Under a small drone's chassis hangs a holder for its battery, which the user changes by hand. Heights are from the chassis posts, x points to the rear.

- Pack: 55 × 31 × 16 mm, 45 g, soft, leads at its rear end. It may swell to 16.8 mm. It slides in from the rear and is centred on x = 0.
- The four posts take 1.7 mm screws at (±30, ±22.7).
- A circuit board lies above, and the pack must not touch it even upside down.
- Wire plugs hang on both sides for |x| < 19 mm, with 45 mm between them.
- A camera seats underneath, 19.8 mm below the posts, on two 1.7 × 6 mm screws at (−9, ±19.2).
- A hard bump of the tail against a wall, 18 g, pushes the pack rearward with 8 N. A finger must still get it out.
- 60,000 a year.

A pack that changes thickness cannot be gripped by its height, so the box holds it by length. It is a tray moulded in ABS, which bears the flexing of sprung catches.

Two catches, 1.2 mm thick and 15 mm high, close behind the pack's corners with 1.5 mm barbs. Over 20.3 mm each needs 3 × 2300 × 2.16 × 1.5 / 20.3³ = 2.7 N to open. With 45° ramps and friction, the pair lets go at about 10 N, just above the 8 N knock. Stays behind them stop the bending at 2.2 mm.

The bay is 17 mm high. Four lips reach 3.5 mm over the pack and keep it off the board. Windows in the floor let the mould form their undersides without slides.

A 20 mm opening in the front wall admits a finger, over a 4 mm sill that ties the wall together. The floor has two more openings, 14 × 13 mm. The camera's bosses stand outside the bay, clear of the plugs.

CAD program (build123d, mm):

```python
"""Battery box. The chassis posts end at z = 46.3, where the box's top meets them. A tray, open to the rear. Two sprung catches close behind the pack's corners whatever its thickness, and let go at a push of about 10 N."""

import math
from build123d import *

DRAFT, FINE_DRAFT = 1, 0.6
WALL, INSIDE_R = 1.2, 0.5
PILOT_D = 1.35
CLEAR_D = 1.9
BOSS_D = 4.2
PACK_LENGTH = 55
PACK_WIDTH = 31
PACK_PLAY = 0.3
BAY_HEIGHT = 17  # takes a pack that has swollen by 5 %
BOX_Z, BOX_END, BOX_LIP = 26.5, 22, 1.6
BOX_SIDE = 1.6  # the side walls as far as the catches; they carry the lips
BOX_LIP_Z = BOX_Z + WALL + BAY_HEIGHT
BOX_TOP = BOX_LIP_Z + BOX_LIP
BOX_SCREWS = [(x, y) for x in (-30, 30) for y in (-22.7, 22.7)]
BOX_WINDOWS, BOX_LIP_LENGTH, BOX_LIP_Y, LEAD_IN = (-19, -0.5), 8, 12, 1
LIP_ROOT_R, SHUT_OFF = 0.8, 3  # the cove under each lip, and the lean of the steel that forms it
BOX_VENTS = (-17, 8)  # two openings in the floor
PUSH_WIDTH, PUSH_SILL = 20, 4  # the opening in the front wall, where a finger pushes the pack out, and the sill that ties the wall's halves
CATCH_ROOT, CATCH_HEIGHT, CATCH_TRAVEL, BARB, BARB_LAND, CATCH_FLARE = 9, 15, 2.2, 1.5, 0.6, 1.5
CATCH_HOLD, CATCH_LEAD = 45, 30  # the barb's ramps, behind the pack and toward the mouth
STAY_DEPTH = 10  # of the webs that carry the rear ears
CAMERA_EARS = [(-9, y) for y in (-19.2, 19.2)]


def lean(height, draft=DRAFT):
    """How far a drafted wall moves over that height."""
    return height * math.tan(math.radians(draft))


def level(z):
    return Plane.XY.offset(z)


def tapered(sketch, z, height, draft=DRAFT):
    """The sketch set at z and extruded by height (negative: downward), narrowing by the draft."""
    solids = []
    for face in sketch.faces():
        solid = Solid.extrude_taper(face if face.normal_at().Z > 0 else -face, (0, 0, abs(height)), draft)
        solids.append((solid if solid.center().Z * height > 0 else solid.mirror(Plane.XY)).translate((0, 0, z)))
    return Compound(solids)


def polygon(points, corner=0):
    anticlockwise = sum(a[0] * b[1] - a[1] * b[0] for a, b in zip(points, points[1:] + points[:1])) > 0
    with BuildSketch() as outline:
        Polygon(*(points if anticlockwise else points[::-1]), align=None)
        if corner:
            fillet(outline.vertices(), corner)
    return outline.sketch


def oblong(x0, x1, y0, y1, corner=0):
    return polygon([(x0, y0), (x1, y0), (x1, y1), (x0, y1)], corner)


def discs(points, d):
    with BuildSketch() as outline:
        with Locations(*points):
            Circle(d / 2)
    return outline.sketch


BOX_PILOT_DEPTH = 6
BOX_SLANT = lean(BAY_HEIGHT + BOX_LIP, FINE_DRAFT)
BOX_HALF = PACK_WIDTH / 2 + PACK_PLAY + BOX_SLANT
BOX_FRONT = -PACK_LENGTH / 2 - PACK_PLAY
BARB_Y = PACK_WIDTH / 2 - BARB + BOX_SLANT / 2
BARB_X = PACK_LENGTH / 2 + 0.3 + BARB / math.tan(math.radians(CATCH_HOLD))
CATCH_END = BARB_X + BARB_LAND + (BARB + CATCH_FLARE) / math.tan(math.radians(CATCH_LEAD))


def catch_line():
    """The inner face of a catch in plan, from the foot of its barb to the flared mouth."""
    return [(BARB_X - (BOX_HALF - BARB_Y) / math.tan(math.radians(CATCH_HOLD)), BOX_HALF), (BARB_X, BARB_Y), (BARB_X + BARB_LAND, BARB_Y), (CATCH_END, BARB_Y + BARB + CATCH_FLARE)]


def both_sides(points):
    return polygon(points + [(x, -y) for x, y in points[::-1]])


def box_room():
    """All that the core forms: the bay, the push opening, the slots that free the catches, and the room over them."""
    floor, line = BOX_Z + WALL, catch_line()
    with BuildSketch() as plan:
        add(both_sides([(BOX_FRONT - 2 * WALL, PUSH_WIDTH / 2), (BOX_FRONT, PUSH_WIDTH / 2), (BOX_FRONT, BOX_HALF), *line, (CATCH_END + 2, line[-1][1] + 2 * math.tan(math.radians(CATCH_LEAD)))]))
        fillet(plan.vertices().group_by(Axis.X)[1].filter_by(lambda corner: abs(corner.Y) > PACK_WIDTH / 2), INSIDE_R)
    reach = BOX_HALF + WALL + CATCH_TRAVEL / 2
    with BuildPart() as room:
        add(tapered(plan.sketch, BOX_TOP, BOX_Z - BOX_TOP, FINE_DRAFT))
        with BuildSketch(level(BOX_Z)):  # the floor
            add(both_sides([(2 * BOX_FRONT, reach), (CATCH_ROOT, reach), (CATCH_ROOT, BARB_Y - 0.2), (BOX_END, BOX_LIP_Y)]))
        extrude(amount=WALL, mode=Mode.SUBTRACT)
        add(tapered(oblong(2 * BOX_FRONT, BOX_FRONT + lean(BOX_TOP - floor, FINE_DRAFT), -reach, reach), floor, PUSH_SILL, FINE_DRAFT), mode=Mode.SUBTRACT)
        with BuildSketch(Plane.XZ):  # the floor's lead-in
            add(polygon([(BOX_END - 2 * LEAD_IN, floor), (BOX_END, floor - WALL / 2), (BOX_END, floor)]))
        extrude(amount=BARB_Y, both=True)
        add(tapered(both_sides([(CATCH_ROOT, reach), (BARB_X, reach), (BARB_X + 2, reach + 1), (CATCH_END + 2, reach + 1)]), BOX_TOP, BOX_Z + CATCH_HEIGHT - BOX_TOP, FINE_DRAFT))
    return room.part


def box_windows():
    """Through the floor under each lip; the side wall stays whole."""
    def section(x, side, z):
        margin, wall = INSIDE_R + lean(BOX_LIP_Z - z, SHUT_OFF), BOX_HALF + lean(BOX_LIP_Z - z, FINE_DRAFT)
        half = BOX_LIP_LENGTH / 2 + margin
        return level(z) * oblong(x - half, x + half, *sorted((side * (BOX_LIP_Y - margin), side * wall)), INSIDE_R).wire()

    return [Solid.make_loft([section(x, side, z) for z in (BOX_Z, BOX_LIP_Z)], ruled=True) for x in BOX_WINDOWS for side in (1, -1)]


def box_lips(top=BOX_TOP, lead_in=LEAD_IN):
    """They keep the pack down; their rear ends have a lead-in underneath."""
    half = BOX_LIP_LENGTH / 2
    with BuildPart() as lips:
        with BuildSketch(Plane.XZ.offset(BOX_LIP_Y)):
            with Locations(*[(x, 0) for x in BOX_WINDOWS]):
                add(polygon([(-half, BOX_LIP_Z), (half - 2 * LEAD_IN, BOX_LIP_Z), (half, BOX_LIP_Z + lead_in), (half, top), (-half, top)]))
        extrude(amount=BOX_HALF - BOX_LIP_Y)
        with BuildSketch(*[Plane.YZ.offset(x - half) for x in BOX_WINDOWS]):
            y, z = LIP_ROOT_R - BOX_HALF - lean(LIP_ROOT_R, SHUT_OFF), BOX_LIP_Z - LIP_ROOT_R  # the cove's centre
            add(oblong(-BOX_HALF - WALL / 2, y, z, top))
            add(discs([(y, z)], 2 * LIP_ROOT_R), mode=Mode.SUBTRACT)
        extrude(amount=2 * (half - LEAD_IN), dir=(1, 0, 0))
        mirror(about=Plane.XZ)
    return lips.part


def box_boss_cores():
    return tapered(discs(CAMERA_EARS, 3.6), BOX_TOP, BOX_Z + BOX_PILOT_DEPTH + 1 - BOX_TOP)


outer, (foot, barb, land, tip) = BOX_HALF + WALL, catch_line()
stay, flank = outer + CATCH_TRAVEL, [(BOX_FRONT - WALL, BOX_HALF + BOX_SIDE), (CATCH_ROOT - WALL, BOX_HALF + BOX_SIDE), (CATCH_ROOT, outer)]
with BuildPart() as box:
    add(tapered(both_sides([*flank, (foot[0] + WALL / 2, outer), (barb[0] + BARB_LAND / 2, barb[1] + 1.2 * WALL), (tip[0], tip[1] + 1.2 * WALL)]), BOX_TOP, BOX_Z - BOX_TOP, FINE_DRAFT))
    add(tapered(discs(CAMERA_EARS, BOSS_D + 1.6), BOX_TOP, BOX_Z - BOX_TOP, FINE_DRAFT))
    for side in (1, -1):  # the stays carry the rear ears, and stop the catches from being bent too far
        plan = [(CAMERA_EARS[0][0], stay), (CATCH_ROOT - WALL, stay), (CATCH_ROOT - WALL, BOX_HALF), (CATCH_ROOT, BOX_HALF), (CATCH_ROOT, stay),
                (foot[0], stay), (foot[0], stay + WALL), (CAMERA_EARS[0][0], stay + WALL)]
        add(tapered(polygon([(x, side * y) for x, y in plan]), BOX_TOP, -STAY_DEPTH, FINE_DRAFT))
    with BuildSketch(level(BOX_TOP)):
        for x, y in BOX_SCREWS:
            root = (x - 5, math.copysign(stay + 2.8, y)) if x > 0 else (x + 4, math.copysign(BOX_HALF, y))
            SlotCenterPoint(((x + root[0]) / 2, (y + root[1]) / 2), (x, y), 5.2)
    extrude(amount=-BOX_LIP)
    add(box_room(), mode=Mode.SUBTRACT)
    add(box_windows(), mode=Mode.SUBTRACT)
    add(box_lips())
    with BuildSketch(level(BOX_Z)):
        with Locations(*[(x, 0) for x in BOX_VENTS]):
            RectangleRounded(14, 13, 2)
    extrude(amount=WALL, mode=Mode.SUBTRACT)
    with BuildSketch(level(BOX_LIP_Z)):
        add(discs(BOX_SCREWS, CLEAR_D))
    extrude(amount=BOX_LIP, mode=Mode.SUBTRACT)
    with BuildSketch(level(BOX_Z)):
        add(discs(CAMERA_EARS, PILOT_D))
    extrude(amount=BOX_PILOT_DEPTH, mode=Mode.SUBTRACT)
    add(box_boss_cores(), mode=Mode.SUBTRACT)

result = box.part
```
